Two of these sit end to end on a servomotor's shaft, each carrying one row of magnets and closing their magnetic path.

- Shaft seat: 9.011 to 9.015 mm, 19 mm for each core.
- Magnets: ten a row, flat-backed, 5.7 mm wide, 19 mm long and 2.35 mm thick in the middle, evenly spaced and bonded on.
- A sleeve of 22.8 mm inside goes over the magnets, with 0.05 mm for glue.
- The second row is turned 3° from the first at assembly, so the core must fit the shaft at any angle.
- Each core passes on half of the 1.67 N m peak, up to 6000 rpm and 120 °C.

Need: 60,000 a year.

Flat-backed magnets want flat seats, so the core is a ten-sided prism. The sleeve, glue and magnets fix it at 18 mm across flats. It has the same section all along and no undercut, which suits pressing from iron powder and sintering. Turned bar would need ten flats milled on each of 60,000 pieces. The body is solid, because the magnets' flux returns through it.

The bore is reamed and then honed to 9 H5, which makes it 0.005 to 0.015 mm tight on the shaft. With a stiffness of 160 GPa the loosest fit still presses with 33 MPa. At a friction of 0.1 that holds 8 N m, against 0.84 N m at peak. The tightest fit stresses the bore to about 170 MPa, so the powder is iron with copper and carbon, FC-0208, which yields at about 400 MPa; plain sintered iron would be too soft. No key is needed, so the core can be set at any angle.

One end of the bore has a 0.3 mm countersink to start it on the shaft. The ten edges are rounded 0.5 mm.

The model, in OpenSCAD:

```openscad
/* Rotor core. */

$fn = 96;

LEAD_IN = 0.3;
CORE_SEAT_D = 9;
POLES = 10;
ROW_L = 19;
CORE_AF = 18;
CORNER_R = 0.5;

eps = 0.01;

module core_section() {
    offset(r = CORNER_R)
        offset(delta = -CORNER_R)
            rotate(180 / POLES)
                circle(r = CORE_AF / 2 / cos(180 / POLES), $fn = POLES);
}

module core() {
    difference() {
        linear_extrude(ROW_L)
            core_section();

        translate([0, 0, -eps])
            cylinder(d = CORE_SEAT_D, h = ROW_L + 2 * eps);

        // 90 degree lead-in at the bottom
        translate([0, 0, -eps])
            cylinder(
                r1 = CORE_SEAT_D / 2 + LEAD_IN + eps,
                r2 = CORE_SEAT_D / 2 - eps,
                h = LEAD_IN + 2 * eps
            );
    }
}

core();
```
